- Lower skin of the left box arm of a lift frame, between its two 6 mm side plates.
- Datum: y rearward from the frame's front face; x outward from the arm's middle.
- Side plates: inner faces 88 apart. A 10 mm doubler lies on the inner one from y 30 to 420.
- Underside: rises 0.3 per mm to a height of 1,000 at y 1,160, then level.
- The front of the arm is closed by a plate at 45°, further back on the outer side.
- Rear cap from y 1,880 to 1,886; a pivot boss begins at y 1,915.
- Two hose nuts, 36 across flats, sit at x +8, y 82 to 104, one above the other with their axes at heights of 706 and 795. They are tightened from below in the finished arm.
- Bending: 15 kN·m at y 980, 10 at y 260. The box is 163 deep with a 100 × 6 top.
- 25 a year.

Spanner access decides this strip. A 56 × 190 hand hole with 22 mm corners lies under the hose nuts and reaches back to y 261. It sits 6 mm outward of the arm's middle, to follow the nuts and stay clear of the doubler.

A plain spanner cannot tighten the upper nut through this hole. The nut's axis is 115 above the underside, so a handle 25 wide swings only about 15°, and an open spanner needs 30°. It takes a 36 mm crowfoot spanner on a wobble extension. With its square 45 below the nut, the extension drops about 29 in 160 to leave under the rear edge of the hole, which is 10°; such extensions allow about 15°. The upper nut must be tightened before the lower hose is fitted, as that hose blocks the way.

A wider hole is no cure. A 30° swing needs 2 × 115 × tan 15° + 25 / cos 15°, or about 88, and only 78 is clear between the doubler and the outer side plate. With the nuts where the brief puts them, and tightened from below, no plain spanner will do. The lead engineer has to choose:
- Keep the brief, with the crowfoot and the set order. The lower hose must then also come off whenever the upper one is changed. This strip is drawn for that.
- Change the brief, so that both nuts are tightened outside the arm with a plain spanner. The fittings that they screw onto would sit on a bolted plate in the 45° corner, which is drawn forward with the hoses. The nuts are 42 across corners and pass the corner plate at 45°. If that plate is 6 thick, its opening must be at least 42 × √2 + 6, or about 65, wide and 131 high, and its strength would have to be checked. This strip would then need no hand hole for them.

The strip is 6 mm S355, 88 wide, laser cut and bent once by 16.7° at the knee. Beside the hole 32 mm of its width remains. With the side plates and top counted, but not the doubler, the section modulus is about 93,000 mm³. 10 kN·m gives about 108 MPa.

The front end is cut at 45° to meet the corner plate. The rear end runs 6 mm past the cap, which leaves a ledge for a fillet weld, and stops 23 short of the pivot boss.

The model, in build123d:

```python
"""Left arm bottom."""

import math
from build123d import *

PLATE = 6
BEND_R = {2: 3, 3: 4, 4: 5, 6: 14}
KNEE_Y, TOP, RISE = 1160, 1170, 0.3
SLOPE = math.degrees(math.atan(RISE))
COS, SIN = math.cos(math.radians(SLOPE)), math.sin(math.radians(SLOPE))
ARM_IN = 440
ARM_OUT = 540
ARM_DEEP = 170
ARM_CAP_Y = 1880
CORNER_Y = 86
COUPLER_X = 498
ARM_X = (ARM_IN + ARM_OUT) / 2
CUT = Mode.SUBTRACT


class Outline(BaseSketchObject):
    """A polygon through corners (u, v), or (u, v, radius) where the corner is rounded."""

    def __init__(self, *corners, mode=Mode.ADD):
        face = Face(Wire.make_polygon([c[:2] for c in corners]))
        for u, v, radius in (c for c in corners if len(c) == 3):
            face = face.fillet_2d(radius, [face.vertices().sort_by_distance((u, v, 0))[0]])
        super().__init__(face if face.normal_at().Z > 0 else -face, 0, None, mode)


def fold(plane, a, b, angle, t):
    """A bend along the edge a to b of a sheet that lies on the plane; a positive angle folds up.
    Gives the bend, and the plane of the flange, which lies left of the edge: x runs from a to b, y away from the bend."""
    a, b = plane.from_local_coords(a), plane.from_local_coords(b)
    along, up = (b - a).normalized(), plane.z_dir
    axis = Axis(a + up * (BEND_R[t] + t if angle > 0 else -BEND_R[t]), along if angle > 0 else -along)
    knee = Solid.revolve(Face(Wire.make_polygon([a, b, b + up * t, a + up * t])), abs(angle), axis)
    turned = Axis((0, 0, 0), along)
    return knee, Plane(axis.position + (a - axis.position).rotate(turned, angle), along, up.rotate(turned, angle))


def grid(us, vs):
    return [(u, v) for u in us for v in vs]


def corners(size, centre=(0, 0)):
    """The corners of a rectangular pattern."""
    return sorted({(centre[0] + u, centre[1] + v) for u, v in grid(pair(size[0] / 2), pair(size[1] / 2))})


def pair(u):
    return (-u, u)


def down(y):
    """v on the slope above y."""
    return (y - KNEE_Y) / COS


half, back = (ARM_OUT - ARM_IN) / 2 - PLATE, BEND_R[PLATE] * math.tan(math.radians(SLOPE / 2))
under = Plane((0, KNEE_Y, TOP - ARM_DEEP), (1, 0, 0), (0, -SIN, COS))
with BuildPart() as strip:
    with BuildSketch(under):
        Outline((-half, down(13)), (10 - half, down(13)), (half, down(CORNER_Y + 5)), (half, -back), (-half, -back))
        with Locations((COUPLER_X - ARM_X - 2, down(170))):  # hand hole under the hose nuts
            RectangleRounded(56, 190, 22, mode=CUT)
    extrude(amount=PLATE)
    knee, level = fold(under, (-half, -back), (half, -back), -SLOPE, PLATE)
    add(knee)
    with BuildSketch(level):
        Rectangle(2 * half, ARM_CAP_Y + 2 * PLATE - KNEE_Y - back, align=Align.MIN)
    extrude(amount=PLATE)

result = strip.part
```
